A hinged tape guide is locked shut by a spring-loaded pin that the user pulls out with a knob. All distances are from the face of the fixed plate behind the guide. The plate has a 3.1 mm hole, 4 mm deep. The guide lies from 0.2 to 25.5 mm; its bore is 5.1 mm wide as far as 20.5 mm and 3.2 mm from there to the outside. A compression spring, 4.6 mm outside and 3.6 inside, rests on the bore's floor. The knob has an M3 thread 6.8 mm deep and rests on the guide's outer face. The tape can load the pin sideways with about 30 N. 150 a year.

One stepped pin, 34.5 mm long, does the locking, the guiding and the stopping. Its 3 mm nose enters the plate by 3 mm; 30 N over 7 mm² is only 4 MPa of shear, so 303 stainless serves without hardening.

Behind the nose a 5 mm body, 7.5 mm long, slides in the guide's bore, and its rear shoulder takes the spring. Next comes a 3.4 mm length that centres the spring. It is too thick for the 3.2 mm hole, so it meets the bore's floor after 3.5 mm of pull. The nose is then 0.5 mm clear of the plate, and the spring is not crushed.

The 3 mm tail runs out through the guide and ends in an M3 thread, 6 mm of it in the knob. The nose has a 0.5 mm chamfer to find its hole. All steps share one axis, so the pin is turned, then passivated.

The model, in FreeCAD:

```python
"""Lock pin."""

import FreeCAD as App
import Part
from FreeCAD import Vector

LOCK_X, LOCK_BODY_X, LOCK_BORE_X, LOCK_PULL = (-29.5, 5), (-6, 1.5), -18.5, 3.5  # the pin's ends, its body and the bore's floor along x, which runs towards the fixed plate, whose face is at x = 2; then the knob's pull


def size(span):
    return span[1] - span[0]


def turned(profile):
    """Revolves corners (diameter, z) about the z axis."""
    points = [Vector(d / 2, 0, z) for d, z in profile]
    face = Part.Face(Part.makePolygon(points + points[:1]))
    return face.revolve(Vector(0, 0, 0), Vector(0, 0, 1), 360)


LEAD_IN = 0.3
LOCK_D, LOCK_NOSE, LOCK_COLLAR = 5, 3, 3.4


def make_lock_pin():
    """Drawn from its threaded end."""
    def z(x):
        return x - LOCK_X[0]
    collar, (start, end), length = z(LOCK_BORE_X + LOCK_PULL), map(z, LOCK_BODY_X), size(LOCK_X)
    return turned([
        (0, 0), (3 - 2 * LEAD_IN, 0), (3, LEAD_IN), (3, collar),
        (LOCK_COLLAR, collar), (LOCK_COLLAR, start),
        (LOCK_D, start), (LOCK_D, end),
        (LOCK_NOSE, end), (LOCK_NOSE, length - 0.5), (LOCK_NOSE - 1, length), (0, length),
    ])


result = make_lock_pin()
Part.show(result)
```
